Motor leads cross the side of a robot's forearm in an open bundle 42 mm across, and need a guard against knocks. Two M6 spacers, 45 mm tall, stand ready on the casting: take the first as datum, with the second 213 mm along the cables' run, which slopes 12° to the arm's axis, and 15 mm to the side. The bundle runs that way about 46 mm to that same side, its top 40 mm above the spacers' feet; near the datum it turns away and leaves sideways. It carries no load, turns with the arm in a dusty hall, and is made 300 times a year.

The leads need shielding on top and on the outer side, and an open way out at one end. A 2 mm sheet of DC01, laser cut and bent once, gives just that; a moulded cover wouldn't repay its tool at this number.

The flat part lies on the spacers, 5 mm above the bundle. The bent side is 60 mm deep, so it reaches past the spacers' feet and hides the whole bundle, with about 6 mm beside it. It runs for 195 mm of the cover's 280 and stops short of the end where the leads turn off, so they leave beside a clear edge and not through a hole.

Between the screws the free edge curves inward. Two 6.6 mm holes take the M6 screws. The sheet is tumbled before painting, as its edges lie close to cables and hands.

CAD program (FreeCAD, mm):

```python
"""Duct cover. Its top face lies on z = 0; x runs along the cables toward the second spacer, y toward the bent side.
The foot of the first spacer, the datum, is at (55, -75, -47)."""

import math

import FreeCAD as App
import Part
from FreeCAD import Vector

DUCT = dict(t=2, length=280, flange=(85, 60), screws=[(55, -75), (268, -60)])
CLEAR = {3: 3.4, 4: 4.5, 5: 5.5, 6: 6.6, 8: 9, 10: 11, 12: 13.5, 16: 17.5, 20: 22, 24: 26}


def outline(points):
    """A closed face through corners (x, y), or (x, y, radius) where one is rounded."""
    corners = [Vector(p[0], p[1], 0) for p in points]
    arcs, ends = [], []
    for i, (x, y, *radius) in enumerate(points):
        p = corners[i]
        if radius and radius[0]:
            r = radius[0]
            u = (corners[i - 1] - p).normalize()
            v = (corners[(i + 1) % len(corners)] - p).normalize()
            half = u.getAngle(v) / 2
            reach = r / math.tan(half)
            first, last = p + u * reach, p + v * reach
            middle = p + (u + v).normalize() * (r / math.sin(half) - r)
            arcs.append(Part.Arc(first, middle, last).toShape())
            ends.append((first, last))
        else:
            arcs.append(None)
            ends.append((p, p))
    edges = []
    for i, arc in enumerate(arcs):
        edges.append(Part.LineSegment(ends[i - 1][1], ends[i][0]).toShape())
        if arc:
            edges.append(arc)
    return Part.Face(Part.Wire(edges))


t, length, (start, depth) = DUCT["t"], DUCT["length"], DUCT["flange"]
edge = [(0, -3 * t), (length, -3 * t), (length, -75, 4), (250, -66), (192, -55, 150), (130, -66), (70, -95, 20), (0, -95, 8)]
plate = outline(edge).extrude(Vector(0, 0, -t))

profile = outline([(-3 * t, 0), (0, 0, 2 * t), (0, -depth), (-t, -depth), (-t, -t, t), (-3 * t, -t)])
# the profile's x runs along y, its y along z
profile.Placement = App.Placement(Vector(start, 0, 0), App.Rotation(Vector(1, 1, 1), 120))
flange = profile.extrude(Vector(length - start, 0, 0))

part = plate.fuse(flange).removeSplitter()
for x, y in DUCT["screws"]:
    part = part.cut(Part.makeCylinder(CLEAR[6] / 2, 3 * t, Vector(x, y, -2 * t)))

result = part
Part.show(result)
```
